The back of a toy robot's right hand, with the outer side of four curled fingers, is needed 100,000 times a year; a palm half with the thumb completes it. From the forearm's end face and the wrist's axis, the forearm has a 10.2 mm bore, then from 1 to 3 mm inside it a 12.4 mm seat for a 10 × 1.5 mm O-ring, and free space beyond; the hand must turn there without end, held by the ring's friction, and stay in when a child pulls with 70 N, shared by both halves. The head of the thumb's screw rises from the palm to 1.7 mm outward of the wrist's axis, 8.8 mm ahead of it and 4.2 below the forearm. The palm is held by one 2.3 × 8 mm tapping screw that points outward, level with the wrist's axis from front to back and 16.5 mm below the forearm; its head seats in the palm 6 mm outward of that axis.

The forearm closes round the wrist, so the hand can end in a fixed bead and needs no fastener there. This half carries half of a 10 mm journal for the O-ring and half of a 14.4 mm bead above it, too wide for the 12.4 mm seat. Its share of the pull is 35 N on 23 mm² of journal, or 1.5 MPa.

The hand is split along a stepped line that follows the curl of the fingers, so both halves draw sideways without slides. ABS suits the thin edges and the handling.

Four fingers at 8.1 mm pitch are one block parted by grooves, stiffer than four thin ones. The back is hollowed from the seam to save plastic and avoid sinks. A plain hollow that ends at the knuckles would leave the fingers solid, 4 to 6 mm thick, and the sides next to the wrist 4 mm, so both would sink where it shows. So each finger has a pocket from the seam, and the hollow widens next to the wrist, which leaves walls of about 2 mm. Ribs between the pockets back the grooves, whose flanks are 1.3 mm thick. The thinnest place is a narrow strip on each side of the raised plate, where the floor of the hollow reaches past the plate's edge and leaves only 0.4 mm at worst. Before the mould is cut, the floor must be drawn back beside the plate, to leave about 2 mm there too. A 4.6 mm boss in the hollow takes one screw from the palm, where it shows least, and a 5 mm pocket clears the thumb's screw. The raised plate and its three pits are decoration.

The part in build123d (millimetres):

```python
"""Right hand."""

import math
from functools import cache
from build123d import *

DRAFT, BORE_DRAFT = 0.7, 0.55
PILOT_D = 1.8
COUNTERBORE_D = 5.0
BOSS_D = 4.6
WIDE_RING = (10.0, 1.5)
WRIST_D = WIDE_RING[0]
FINGER_PITCH = 8.0
HAND_SEAM = [(0, 7), (0, -2.5), (2.5, -7), (8.5, -14.5), (9, -26.5, 4), (2, -31, 8), (-5.6, -35), (-5.8, -41)]
GAUNTLET = [(-8, -0.8, 1), (0, -0.4), (13.5, -0.9, 1.5), (18.8, -13.6, 2), (8.5, -14.6), (2, -14.2, 1), (-1.5, -8.5, 6), (-7, -4.6, 2)]
MID_HAND = [(1.5, -10), (16.5, -10), (17.6, -20, 10), (15.5, -29, 4), (11, -30.6), (4.5, -27), (2.6, -20, 8)]
FINGER = [(9, -22.6, 3), (14.6, -27, 4), (10.5, -33, 4), (2, -36.4, 10), (-7.3, -39.8, 3.6), (-10.8, -32.2, 3.6), (-2, -28.2, 8)]
KNUCKLE_AT = (9, -27.5)
HAND_SCREW = (0, -16.5)
THUMB_AT = (-8.8, -4.2)
CUT, KEEP = Mode.SUBTRACT, Mode.INTERSECT
SIDES = (1, -1)


def spot(axis, a, b, h):
    return Vector(*{"x": (h, a, b), "y": (a, h, b), "z": (a, b, h)}[axis])


def rect(a0, a1, b0, b1, r=0):
    return [(a0, b0, r), (a1, b0, r), (a1, b1, r), (a0, b1, r)]


def polar(radius, degrees, centre=(0, 0)):
    return centre[0] + radius * math.cos(math.radians(degrees)), centre[1] + radius * math.sin(math.radians(degrees))


def inset(points, by):
    """The outline drawn in all round, with its corner radii."""
    flat = [Vector(*p[:2]) for p in points]
    hand = math.copysign(1, sum(p.cross(q).Z for p, q in zip(flat, flat[1:] + flat[:1])))
    out = []
    for k, p in enumerate(flat):
        u, v = (p - flat[k - 1]).normalized(), (flat[(k + 1) % len(flat)] - p).normalized()
        q = p + Vector(-u.Y - v.Y, u.X + v.X) * (hand * by / (1 + u.dot(v)))
        r = points[k][2] if len(points[k]) > 2 else 0
        out.append((q.X, q.Y, max(r - by * math.copysign(1, hand * u.cross(v).Z), 0.2) if r else 0))
    return out


def sketch(corners, radii):
    """A flat face through corners, each rounded by its radius as far as its two sides allow."""
    ends, edges = [], []
    for k, (p, r) in enumerate(zip(corners, radii)):
        a, b = corners[k - 1] - p, corners[(k + 1) % len(corners)] - p
        if not r:
            ends.append((p, p))
            continue
        half = math.radians(a.get_angle(b)) / 2
        run = min(r / math.tan(half), a.length * (0.48 if radii[k - 1] else 0.9), b.length * (0.48 if radii[(k + 1) % len(radii)] else 0.9))
        crest = p + (a.normalized() + b.normalized()).normalized() * (run * (1 - math.sin(half)) / math.cos(half))
        ends.append((p + a.normalized() * run, crest, p + b.normalized() * run))
    for here, following in zip(ends, ends[1:] + ends[:1]):
        if len(here) == 3:
            edges.append(Edge.make_three_point_arc(*here))
        edges.append(Edge.make_line(here[-1], following[0]))
    return Face(Wire(edges))


def outline(axis, points, h):
    return sketch([spot(axis, *p[:2], h) for p in points], [p[2] if len(p) > 2 else 0 for p in points])


def feature(solid, mode, place, within):
    solid = solid.moved(place) if place else solid
    solids = solid.intersect(within).solids() if within else solid.solids()
    if mode != Mode.PRIVATE:
        add(solids, mode=mode)
    return solids[0]


def pad(axis, points, h0, h1, draft=0.0, mode=Mode.ADD, place=None, within=None):
    """An outline extruded from h0 to h1; it narrows by the draft on its way."""
    first = outline(axis, points, h0)
    if draft:
        last = outline(axis, inset(points, abs(h1 - h0) * math.tan(math.radians(draft))), h1)
        return feature(Solid.make_loft([first.outer_wire(), last.outer_wire()], ruled=True), mode, place, within)
    return feature(Solid.extrude(first, spot(axis, 0, 0, h1 - h0)), mode, place, within)


def turn(axis, at, profile, mode=Mode.ADD, place=None, within=None, side=1):
    """A profile of (radius, h) revolved about the axis through at."""
    radial = spot(axis, *polar(1, 37), 0)
    face = sketch([spot(axis, *at, side * p[1]) + radial * p[0] for p in profile], [p[2] if len(p) > 2 else 0 for p in profile])
    return feature(Solid.revolve(face, 360, Axis(spot(axis, *at, 0), spot(axis, 0, 0, 1))), mode, place, within)


def post(axis, at, d, h0, h1, draft=0.0, **how):
    """A round post or hole, d across at h0; it widens by the draft toward h1."""
    return turn(axis, at, [(0, h0), (d / 2, h0), (d / 2 + abs(h1 - h0) * math.tan(math.radians(draft)), h1), (0, h1)], **how)


def pilot(axis, at, mouth, end):
    """The hole for a tapping screw."""
    post(axis, at, PILOT_D + 0.1, mouth, end, -BORE_DRAFT, mode=CUT)


def beside_hand_seam(side):
    return pad("y", [*HAND_SEAM, (side * 60, HAND_SEAM[-1][1]), (side * 60, HAND_SEAM[0][1])], -60, 60, mode=Mode.PRIVATE)


def hand_block(profile, y0, y1, bevel, side, count=1):
    """A block of the hand, or a row of fingers, bevelled at the ends and drafted toward one side."""
    pitch = (y1 - y0) / count
    grooves = [(y0 + k * pitch + dy, by) for k in range(1, count) for dy, by in ((-bevel, 0), (0, bevel), (bevel, 0))]
    ends = [outline("y", inset(profile, by), y).outer_wire()
            for y, by in ((y0 - 0.3, bevel + 0.3), (y0 + bevel, 0), *grooves, (y1 - bevel, 0), (y1 + 0.3, bevel + 0.3))]
    wedge = pad("x", rect(y0 - 0.15, y1 + 0.15, -50, 10), 4 - side * 16, 4 + side * 22, DRAFT, mode=Mode.PRIVATE)
    add(Solid.make_loft(ends, ruled=True).intersect(wedge).solids())


def hand_blank(side):
    hand_block(GAUNTLET, -16.3, 16.3, 0.9, side)
    hand_block(MID_HAND, -14.2, 14.2, 1.2, side)
    hand_block(FINGER, -2 * FINGER_PITCH - 0.2, 2 * FINGER_PITCH + 0.2, 1.3, side, 4)  # four fingers of one outline, parted by grooves
    for end in SIDES:
        turn("y", KNUCKLE_AT, [(0, 13), (4.4, 13), (4.3, 16.2, 0.4), (3.6, 16.22), (3.4, 16.16), (3.2, 16.23), (0.8, 16.27), (0, 16.27)], side=end)
    turn("z", (0, 0), [(WRIST_D / 2, -1.5), (WRIST_D / 2, 2.95), (7.2, 3.02), (7.2, 4.5), (3.2, 4.6), (3.2, -1.5)])


@cache
def make_left_hand():
    with BuildPart() as part:
        hand_blank(1)
        pad("x", [(-11, -3, 2), (11, -3, 2), (12.4, -14), (9.5, -24, 3), (-9.5, -24, 3), (-12.4, -14)], 10, 22, 3,
            within=pad("y", [(9, -2), (15.2, -2), (20.2, -13.5, 3), (18.6, -25), (9, -25)], -20, 20, mode=Mode.PRIVATE))  # armour on the back of the hand
        for y in (-5, 0, 5):
            post("x", (y, -9), 2.8, 17.3, 22, 10, mode=CUT)
        add(beside_hand_seam(1), mode=KEEP)
        pad("x", [(-14.3, -2.8, 2), (-14.3, -12.2, 1), (-12.2, -12.2), (-12.2, -27.5, 2),
                  (12.2, -27.5, 2), (12.2, -12.2), (14.3, -12.2, 1), (14.3, -2.8, 2)], -5, 20, DRAFT, mode=CUT,  # wider next to the wrist
            within=pad("y", [(-6, 0), (11.2, 0), (16.6, -14), (15.4, -24), (12, -29), (-6, -29)], -20, 20, mode=Mode.PRIVATE))
        for y0, y1 in ((-14.2, -9.2), (-7, -1.1), (1.1, 7), (9.2, 14.2)):  # a pocket in each finger, with ribs behind the grooves
            pad("x", rect(y0, y1, -36.8, -25.2), -8, 12, DRAFT, mode=CUT,
                within=pad("y", [(-9, -25), (8.8, -25), (11.2, -26.9), (11.2, -28.4), (9.2, -31.4), (1.3, -34.5), (-9, -38.3)],
                           -20, 20, mode=Mode.PRIVATE))
        post("x", THUMB_AT, COUNTERBORE_D, 2.2, -1, DRAFT, mode=CUT)  # room for the head of the thumb's screw
        post("x", HAND_SCREW, BOSS_D, 8.7, 17, BORE_DRAFT)
        pilot("x", HAND_SCREW, 8, 16.5)
    return part.part


piece = make_left_hand()

with BuildPart() as part:
    mirror(piece, about=Plane.YZ)

result = part.part
```
